- Shows a motor's ratings, serial number and approval marks, legibly for the motor's life.
- Place: a smooth, painted aluminium band on the housing, curved to Ø129, 36 mm wide round the curve and 79 mm long. Cooling fins stand on both sides, with 1 mm fillets at their roots.
- It must not need holes, because the housing is sealed.
- Meets splashed coolant, wiping and up to 100 °C.
- No load.
- 20,000 a year, each with its own number.

Holes are ruled out, so the plate sticks on. It is self-adhesive metallised PET foil, which takes print, including a different number each time, and stands wiping.

At 0.2 mm the foil bends easily to the Ø129 curve, so little springback works against the adhesive. A stiff metal plate would have to be formed first.

It measures 30 × 60 mm. On the 36 mm band this leaves 3 mm to the fins' root fillets on each side, enough to apply it by hand without an edge riding up on a fillet. Lengthwise 9.5 mm stays free at each end when it is centred. The blank is a plain rectangle, cut on a steel-rule die.

CAD program (build123d, mm):

```python
"""Rating plate."""

from math import degrees
from build123d import *

HOUSING_D = 129
LABEL_W, LABEL_L, LABEL_T = 30, 60, 0.2


def outline(corners, plane=Plane.XZ):
    """A sketch through corners (u, v) or (u, v, radius); on the usual plane they are (r, z), for a revolve."""
    with BuildSketch(plane) as sketch:
        with BuildLine():
            area = sum(a[0] * b[1] - a[1] * b[0] for a, b in zip(corners, [*corners[1:], corners[0]]))
            Polyline(*[c[:2] for c in corners[::1 if area > 0 else -1]], close=True)
        make_face()
        for u, v, radius in (c for c in corners if len(c) == 3):
            fillet(sketch.vertices().sort_by_distance((u, v, 0))[0], radius)
    return sketch.sketch


r = HOUSING_D / 2
arc = degrees(LABEL_W / (r + LABEL_T / 2))
with BuildPart() as plate:
    revolve(outline([(r, 0), (r + LABEL_T, 0), (r + LABEL_T, LABEL_L), (r, LABEL_L)], Plane.XZ.rotated((0, 0, -arc / 2))), Axis.Z, arc)

result = plate.part
```
